The last of three spur gears in the side of a robot's wrist drives a short shaft toward the tool.

Requirements (distances from the face of the gear case):

- Meshes with a 30-tooth gear of module 1.5, 20° pressure angle, 46.5 mm away, whose face runs from 3 to 15 mm. The shaft must turn at 30/32 of that gear's speed.
- Sits on a 13.98 mm shaft with a 5 × 5 × 16 mm key. The shaft ends at 20 mm and has an M5 thread in its end.
- A 20 mm support ring on the shaft, its face at 1.5 mm, passes the clamping force on to the shaft's bearings.
- Carries 14 N m at peak, both ways, at up to 4,550 rpm.
- The case leaves a radius of 28 mm, and 30 mm of depth including the end screw.
- Grease lubricated. 400 a year.

The ratio calls for 32 teeth, 51 mm over the tips, which leaves 2.5 mm to the case. At peak the teeth carry 14 N m / 0.024 m = 580 N. Over the mate's full 12 mm face that is about 580 / (12 × 1.5 × 0.37) = 87 MPa of bending, modest for 42CrMo4.

The gear also has to clamp the shaft's bearings. Its 28 mm hub therefore runs from the support ring at 1.5 mm to 21 mm, 1 mm past the shaft's end. The end screw's washer then bears on the hub and not on the shaft. The hub is also longer than the key.

The blank is turned from steel already hardened and tempered, broached, and ground in the bore. The teeth are hobbed from that bore and then nitrided. This hardens the flanks for 4,550 rpm without the distortion of a quench.

CAD program (FreeCAD, mm):

```python
"""Counter gear. The face of the gear case lies at z = -74, and distances from it run toward -Z."""

import math
import FreeCAD as App
import Part
from FreeCAD import Vector

Z = Vector(0, 0, 1)
KEY = {5: (5, 3, 2.3)}  # width: height, depth in shaft, in hub
BACKLASH = 0.08

SIDE_Y = 74
SPUR_END = 89
SPUR_D, SPUR_KEY_WIDTH = 14, 5
SPUR_HUB, SUPPORT_RING = 95, (14, 20, 1.5)  # a screw in the shaft's end clamps gear, support ring, bearings and spacer against the mitre
MODULE, COUNT, Z0, Z1 = 1.5, 32, -SPUR_END, -77
TIP = MODULE * (COUNT / 2 + 1)
EDGE = 0.3

# half section as (radius, z) corners; a third number is a corner's radius
COUNTER_GEAR = [
    (SPUR_D / 2, -SPUR_HUB),
    (14, -SPUR_HUB),
    (14, Z0, 1),
    (TIP, Z0),
    (TIP, Z1),
    (14, Z1, 1),
    (14, -SIDE_Y - SUPPORT_RING[2]),
    (SPUR_D / 2, -SIDE_Y - SUPPORT_RING[2]),
]


def polar(r, degrees):
    return r * math.cos(math.radians(degrees)), r * math.sin(math.radians(degrees))


def outline(corners):
    """A half section in the XZ plane, with a chamfer on each corner that has no radius."""
    points = [Vector(c[0], 0, c[1]) for c in corners]
    bends = []
    for i, corner in enumerate(corners):
        b = points[i]
        u = (points[i - 1] - b).normalize()
        v = (points[(i + 1) % len(points)] - b).normalize()
        if len(corner) > 2:
            r = corner[2]
            bends.append([b + u * r, b + (u + v) * (r * (1 - math.sqrt(0.5))), b + v * r])
        else:
            bends.append([b + u * EDGE, b + v * EDGE])
    edges = []
    for i, bend in enumerate(bends):
        curve = Part.Arc(*bend) if len(bend) == 3 else Part.LineSegment(*bend)
        edges.append(curve.toShape())
        edges.append(Part.LineSegment(bend[-1], bends[(i + 1) % len(bends)][0]).toShape())
    return Part.Face(Part.Wire(edges))


def tooth_gap(m, count, z):
    """What a hob of 20 degrees leaves between two teeth, on +X."""
    pitch_r, slope, corner = m * count / 2, math.radians(20), 0.2 * m
    half = math.pi * m / 4 + BACKLASH / 2

    def rolled(x, deep, normal, r=0):
        run = deep / math.tan(normal)
        across, out = run + r * math.cos(normal), pitch_r - deep - r * math.sin(normal)
        return polar(math.hypot(across, out), math.degrees((x - run) / pitch_r + math.atan2(across, out)))

    flat = half - 1.25 * m * math.tan(slope) - corner * math.tan(math.radians(35))
    root = [rolled(flat, 1.25 * m - corner, math.radians(a), corner) for a in (90, 38, 20)]
    flank = [root[2]] + [rolled(half - deep * math.tan(slope), deep, slope) for deep in (0, -m)]
    (x, y), (u, v) = root[0], flank[2]
    curves = [
        Part.Arc(*[Vector(px, py, z) for px, py in root]),
        Part.Arc(*[Vector(px, py, z) for px, py in flank]),
        Part.LineSegment(Vector(u, v, z), Vector(u + m, 0, z)),
        Part.LineSegment(Vector(u + m, 0, z), Vector(u, -v, z)),
        Part.Arc(*[Vector(px, -py, z) for px, py in reversed(flank)]),
        Part.Arc(*[Vector(px, -py, z) for px, py in reversed(root)]),
        Part.LineSegment(Vector(x, -y, z), Vector(x, y, z)),
    ]
    return Part.Face(Part.Wire([curve.toShape() for curve in curves]))


part = outline(COUNTER_GEAR).revolve(Vector(0, 0, 0), Z, 360)

gap = tooth_gap(MODULE, COUNT, Z0).extrude(Z * (Z1 - Z0))
part = part.cut([gap.rotated(Vector(0, 0, 0), Z, k * 360 / COUNT) for k in range(COUNT)])

roof = SPUR_D / 2 + KEY[SPUR_KEY_WIDTH][2]
part = part.cut(Part.makeBox(roof, SPUR_KEY_WIDTH, SPUR_HUB, Vector(0, -SPUR_KEY_WIDTH / 2, -SPUR_HUB - 1)))

result = part
Part.show(result)
```
